Two posts stand on the base of a hand-worked test jig and carry a plate with a lever clamp between them. Heights count from the base. Each post is held by two gusset brackets, on its left and right faces, with M6 screws at 43 mm. The plate lies on the front faces with M6 screws at 215 and 269 mm, and its top edge comes at 282 mm. At assembly the plate must slide a few millimetres up or down before it is tightened. A slammed handle puts 100 N on each post, fore and aft, acting 458 mm up. The yearly need is ten, for a dry workshop.

The plate has to slide and then lock, which a slotted profile does without any machining. I use stock 30 x 30 mm profile in 6063-T6 with 8 mm slots for M6 nuts. It comes anodised, so the shop only saws it.

The slam gives 100 N x 458 mm = 46 N m at the foot. With the slots taken out, the section modulus is about 2400 mm³, so the stress is 19 MPa, far below the alloy's yield.

A slot in all four faces serves the brackets left and right and the plate in front. At 310 mm long the post ends 28 mm above the plate, which leaves room to set it upward. The 6.8 mm core is open at the top and can take the pin of a bought end cap. A milled bar would need tapped holes and long slots for the same result.

The model, in CadQuery:

```python
"""Post."""

import cadquery as cq

POST = 30
POST_L = 310
POST_R = 2
SLOT_W, SLOT_LIP, SLOT_DEPTH = 8, 2, 9
SLOT_ROOM, SLOT_WALL, SLOT_FLOOR = 16.5, 3, 8.5
POST_BORE = 6.8

face, lip = POST / 2, POST / 2 - SLOT_LIP
half = [
    (face, SLOT_W / 2),
    (lip, SLOT_W / 2),
    (lip, SLOT_ROOM / 2),
    (lip - SLOT_WALL, SLOT_ROOM / 2),
    (face - SLOT_DEPTH, SLOT_FLOOR / 2),
]
slot = (
    cq.Workplane("XY")
    .polyline(half + [(x, -y) for x, y in reversed(half)])
    .close()
    .extrude(POST_L)
)

post = (
    cq.Workplane("XY")
    .rect(POST, POST)
    .extrude(POST_L)
    .edges("|Z")
    .fillet(POST_R)
    .faces(">Z")
    .workplane(origin=(0, 0, POST_L))
    .hole(POST_BORE)
)
for i in range(4):
    post = post.cut(slot.rotate((0, 0, 0), (0, 0, 1), 90 * i))

result = post
```
